Push rod of an electric slide, 600 a year. It carries thrust from a ball nut to the front plate and slides out of the body by 100 mm at 100 mm/s. Positions in mm from its front end, retracted.

- Inside it turns a 10 mm ball screw, whose tip carries a plastic bush 10.7 across.
- Front: takes a plug threaded M12 x 1, 11 long.
- Rear: the nut's face lies at 137. An aluminium carrier round it has an M16 x 1 thread from 127.5 to 135. The joint must lock tight.
- Plain bush, 16 bore, PTFE lined, from 12 to 22. Ahead of it a rubber wiper with a 15.5 lip starts at 9.
- Both threads need something to hold the rod by, and it must not run under the wiper during the stroke.
- Thrust 720 N, push and pull. The extended part is exposed to shop air.

Precision drawn 304 tube, 16 x 11, is nearly the finished part. It resists rust where it comes out of the body, and its bore leaves the tip bush 0.15 mm all round. I cut it to 137 and turn the threads. Where it runs in the bush it is ground to 15.95, which gives 0.05 of play.

The M16 x 1 thread stops short of the end. A plain nose, 14.6 across, runs on and butts on the nut, so tightening the rod locks nut and carrier together.

Two spanner flats, 14 across, are milled into the first 5 mm. With their run-out they end before 8 mm, ahead of the wiper; its lip reaches the run-out only in overtravel. The front edge tapers over 1.5 mm to open the wiper's lip.

Strength isn't the issue. The thread relief, 14.6 by 11, has 72 mm², and 720 N makes 10 MPa there.

CAD program (build123d, mm):

```python
"""Rod. Its plain nose butts on the ball nut, which locks both in the carrier."""

from build123d import *

STROKE = 100
OVERTRAVEL = 2.5  # to the bumper at each end
EDGE = 0.3  # broken edges
LEAD_IN = 0.5  # chamfer of seats and spigots
MOUTH = 0.2  # chamfer of tapped and reamed holes
PLATE_T = 8
BODY_X = 20
CAP_T = 2.5
GLAND_WALL = 2
WIPER_L = 3
BUSH_L = 10
BUMPER_L = 3
CAP_X = BODY_X - CAP_T
WIPER_X = CAP_X + GLAND_WALL
BUSH_X = WIPER_X + WIPER_L
FRONT_BUMPER_X = BUSH_X + BUSH_L
ROD_D, ROD_BORE, ROD_PLAY, WIPER_LEAD_IN = 16, 11, 0.05, 1.5
ROD_FLATS, ROD_FLAT_L, ROD_FLAT_R = 14, 5, 3  # for a spanner, ahead of the wiper over the whole stroke; when the cap is fitted, its lip rides up their run-out
ROD_END_T = 2.5
ROD_END_THREAD = 12
ROD_INNER_THREAD_L, ROD_THREAD_L = 13, 10
RELIEF_L, RELIEF_UNDER = 2, 1.4  # thread reliefs: length, and how far under the major diameter
THREAD_CHAMFER = 0.7
CARRIER_L = 17
NUT_NOSE = 7.5
CARRIER_X = FRONT_BUMPER_X + BUMPER_L + STROKE + OVERTRAVEL
NUT_X = CARRIER_X + CARRIER_L - NUT_NOSE
ROD_X = PLATE_T + ROD_END_T
ROD_L = NUT_X - ROD_X


def half_section(*points):
    """The half section of a round piece, from its corners (x, diameter)."""
    return Face(Wire.make_polygon([(x, d / 2, 0) for x, d in points]))


d, start, nose, root = ROD_D - ROD_PLAY, ROD_L - ROD_THREAD_L, ROD_L - RELIEF_L, ROD_D - RELIEF_UNDER
with BuildPart() as rod:
    revolve(half_section((0, ROD_END_THREAD + 2 * MOUTH), (0, d - 2 * LEAD_IN), (WIPER_LEAD_IN, d), (start - RELIEF_L, d), (start - RELIEF_L, root),
                         (start, root), (start, ROD_D), (nose - THREAD_CHAMFER, ROD_D), (nose, root), (ROD_L, root), (ROD_L, ROD_BORE + 2 * EDGE),
                         (ROD_L - EDGE, ROD_BORE), (ROD_INNER_THREAD_L, ROD_BORE), (ROD_INNER_THREAD_L, ROD_END_THREAD),
                         (MOUTH, ROD_END_THREAD)), Axis.X)
    with BuildSketch(Plane.XZ), Locations((0, ROD_FLATS), (0, -ROD_FLATS)):
        RectangleRounded(2 * (ROD_FLAT_L + ROD_FLAT_R), ROD_FLATS, ROD_FLAT_R)
    extrude(amount=ROD_D, both=True, mode=Mode.SUBTRACT)

result = rod.part
```
